- Rear wall of a gas-tight cell culture chamber, 37 °C and 95 % humidity, wiped with 70 % ethanol. All services enter through it.
- Datum: x from the middle, y back from the cabinet's front, z up from the bench. Inner face at y 528.
- Floor, roof and sides end at y 508. Their inner faces form an opening of 643 × 700 mm, centred on z 495, with 20 mm corners.
- Fixed in it gas-tight, as (x, z): two duct pins, 4.9 mm spigots, (±180, 790); five nipples, 5.9 mm spigots, (−150, 640), (0, 796), (60, 796), (−240, 700), (−120, 260); port tube, 32 mm, (−262, 580).
- Also grommets for 12 mm holes, (0, 225), (−60, 220), (±70, 680); shaft boot for a 20 mm hole, (0, 755).
- A heater, 480 × 350 mm, is stuck outside, centred on z 450.
- Load: an air duct of about 2.2 kg (0.34 m² of 0.8 mm steel) and some 0.7 kg of a cover that hangs on it, both on the pins at y 485.
- 3,000 a year.

A flat plate would put its seams right in the chamber's rear corners, where dirt collects. So I press a shallow dish from 0.8 mm stainless steel 304, which bears the damp and the ethanol. Its rim reaches 20 mm forward to meet floor, roof and sides. The bend has a 15 mm radius, easy to wipe, and leaves 5 mm of straight rim for a gas-tight weld.

The holes are pierced in the pressing. Those for pins and nipples are 5 and 6 mm, 0.1 mm over the spigots, so each piece is located before it is welded. The port tube's hole is 32.3 mm. At 32 mm, the tube's own size, it would leave no play, and a tube slightly over size wouldn't enter; 32.3 mm is still 0.1 mm wider than a tube that is 0.2 mm over size. The grommets have 12 mm holes and the shaft boot 20 mm.

The middle stays flat and unpierced for the heater, from z 275 to 625. The nearest hole is the port's, whose edge is 5.85 mm from the foil.

Duct and cover hang on two pins, 14 N each, 43 mm in front of the wall. Whether the thin sheet bears that without a stiffener is to be tested. The wall is polished before welding.

CAD program (CadQuery, mm):

```python
"""Chamber back, drawn from the middle of its inner face (x 0, y 528, z 495 in the brief): x as there, y up, z forward into the chamber."""

import cadquery as cq

S = 0.8
CH_W = 643
CH_H = 700
CH_R = 20
CH_Z = 495
BACK_RIM = 20
PORT = (-262, 580)
PORT_BORE = 30
DUCT_PINS = [(-180, 790), (180, 790)]
BAY = {"motor": (0, 755, 42, 42, 36), "sensor": (30, 847, 100, 50, 42), "strap": (30, 831, 160, 30, 56), "valve": (-150, 681, 24, 30, 35), "cooler": (0, 225, 44, 44, 24),
       "probe": (-70, 680, 14, 14, 14), "limit": (70, 680, 14, 14, 14), "lamp": (-60, 220, 14, 14, 14), "supply": (270, 550, 99, 82, 30), "terminals": (285, 725, 74, 22, 16),
       "floor": (150, 650, 36, 45, 23), "wall": (230, 650, 36, 45, 23), "door": (310, 650, 36, 45, 23), "safety": (150, 560, 30, 32, 30), "alarm": (70, 560, 30, 32, 30)}
NIPPLES = [(-150, 640), (0, 796), (60, 796), (-240, 700), (-120, 260)]
NIPPLE_SPIGOT = 6
RODS = [BAY[unit][:2] for unit in ("cooler", "lamp")]
PROBES = [BAY[unit][:2] for unit in ("probe", "limit")]
BOOT_HOLE = 20


def holes(d, at, reach=4):
    return cq.Workplane("XY").workplane(offset=-reach).pushPoints(at).circle(d / 2).extrude(2 * reach)


def back_form(off):
    return (
        cq.Workplane("XY")
        .workplane(offset=-off)
        .rect(CH_W + 2 * off, CH_H + 2 * off)
        .extrude(BACK_RIM + off)
        .edges("|Z")
        .fillet(CH_R + off)
        .faces("<Z")
        .edges()
        .fillet(15 + off)
    )


BACK_HOLES = {5: DUCT_PINS, NIPPLE_SPIGOT: NIPPLES, 12: RODS + PROBES, BOOT_HOLE: [BAY["motor"][:2]], PORT_BORE + 2.3: [PORT]}   # the last is 0.3 over the port tube

back = back_form(S).cut(back_form(0))
for d, places in BACK_HOLES.items():
    back = back.cut(holes(d, [(x, z - CH_Z) for x, z in places]))

result = back
```
